In a hydraulic rock hammer this part sends oil to the piston's upper chamber or lets it out, nearly 8 times a second. It slides 38 mm in a stepped bore. Measured up from the lowest end of the 32 mm bore: return ports at 15 mm (16 mm wide) and 138 mm (25 mm wide), the chamber's ring port from 182.5 to 207.5 mm, supply at 234 mm (25 mm wide), pilot at 308 mm, and a plug's face at 314 mm with a pocket 18 mm wide and 14 mm deep, beyond which its floor is a 118 degree cone. Below the datum come 14 mm of 28 mm bore with a 118 degree conical floor, then a 24 mm bore always under supply, which ends 107 mm below the datum. Pressure reaches 180 bar, oil 80 °C. 60 a year.

Supply under a 24 mm stem always pushes the spool up with 452 mm² x 18 N/mm² = 8.1 kN. Pilot oil on the 32 mm head has 804 mm² and overcomes it, so no spring is needed.

The middle land is 27 mm long against the 25 mm ring port, so it shuts one way before it opens the other. The upper land keeps supply from the pilot. Between them the waist drops to 16 mm for the flow. Each land has two balancing grooves, 1.5 mm wide, to stop side pressure from pressing it to the wall.

Both ends would hammer themselves to pieces without damping. Below, a collar tapering from 27.92 to 27.76 mm enters the 28 mm bore; above, a 17.9 mm tip enters the plug's pocket. Each traps oil, then lands on a cone.

The spool is turned from 16MnCr5 and case-hardened for wear over a tough core. Stem, lands and cones are then ground, with 0.05 mm of play in the main bores. No wheel can grind a sharp corner between the stem and the lower cone: the radius left there would strike the edge of the 24 mm bore, only 0.025 mm off the stem, before the cone lands. So the stem has a relief groove 2 mm wide and 0.3 mm deep right under that cone, and the wheel runs out into it.

The part in build123d (millimetres):

```python
"""Valve spool, at the bottom of its stroke. The brief's datum, the lowest end of the 32 mm bore, lies at z = 312."""

import math
from functools import cache
from build123d import *

DRILL_POINT = 118
POINT_SLOPE = 1 / math.tan(math.radians(DRILL_POINT / 2))
BOX_Z = 140
BOX_L = 525
SPOOL_D = 32
STEM_D = 24
WAIST_D = 16
SPOOL_PLAY = 0.05
SPOOL_STEP = 312
STEM_FOOT = 230
SPOOL_TRAVEL = 38
SPOOL_COLLAR, SPOOL_TIP, SPOOL_DASH = (28, 0.24, 0.08), (18, 0.5, 0.1), 14  # its dashpots: bore, play at the front and at the back; their depth
PLUG_SPIGOT = 39
SPOOL_LANDS = ((467, 494), (560, 578))
BALANCE = (1.5, 0.5)
CONE_RELIEF = (2, 0.3)  # width and depth of the groove under the lower cone, where the grinding wheel runs out


def half_section(points):
    """The section of a round piece, from (radius, z) points."""
    return Face(Wire.make_polygon([(r, 0, z) for r, z in points]))


def groove(z, width, face, bottom):
    return [(face, z - width / 2), (bottom, z - width / 2), (bottom, z + width / 2), (face, z + width / 2)]


BOX_TOP = BOX_Z + BOX_L
SPOOL_SEAT = SPOOL_STEP - SPOOL_DASH
SPOOL_END = BOX_TOP - PLUG_SPIGOT + SPOOL_DASH - SPOOL_TRAVEL
COLLAR_CONE = [((SPOOL_COLLAR[0] - SPOOL_COLLAR[1]) / 2, SPOOL_SEAT + 0.5), ((SPOOL_COLLAR[0] - SPOOL_COLLAR[2]) / 2, SPOOL_STEP)]
TIP_CONE = [((SPOOL_TIP[0] - SPOOL_TIP[2]) / 2, SPOOL_END - SPOOL_DASH), ((SPOOL_TIP[0] - SPOOL_TIP[1]) / 2, SPOOL_END + SPOOL_TIP[1] / 2 * POINT_SLOPE)]


@cache
def make_valve_spool():
    """Its collar and its tip each run into a dashpot, and land on its conical floor."""
    stem, land, waist, seat = (STEM_D - SPOOL_PLAY) / 2, (SPOOL_D - SPOOL_PLAY) / 2, WAIST_D / 2, SPOOL_COLLAR[0] / 2
    lands = [[(land, a), *[p for k in (1, 2) for p in groove(a + k * (b - a) / 3, BALANCE[0], land, land - BALANCE[1])], (land, b)] for a, b in SPOOL_LANDS]
    (a, b), (c, d) = SPOOL_LANDS
    point = SPOOL_END + (SPOOL_TIP[0] / 2 - 5) * POINT_SLOPE
    low, high = [SPOOL_SEAT + SPOOL_PLAY - (seat - r) * POINT_SLOPE for r in (stem, seat - 0.6)]  # the lower cone's ends
    with BuildPart() as part:
        revolve(half_section([
            (0, STEM_FOOT), (stem - 0.5, STEM_FOOT), (stem, STEM_FOOT + 0.5), *groove(low - CONE_RELIEF[0] / 2, CONE_RELIEF[0], stem, stem - CONE_RELIEF[1]), (seat - 0.6, high), *COLLAR_CONE, (waist, SPOOL_STEP),
            (waist, a), *lands[0], (waist, b), (waist, c), *lands[1], (TIP_CONE[0][0], d), *TIP_CONE, (5, point), (0, point)]), Axis.Z)
    return part.part


result = make_valve_spool()
```
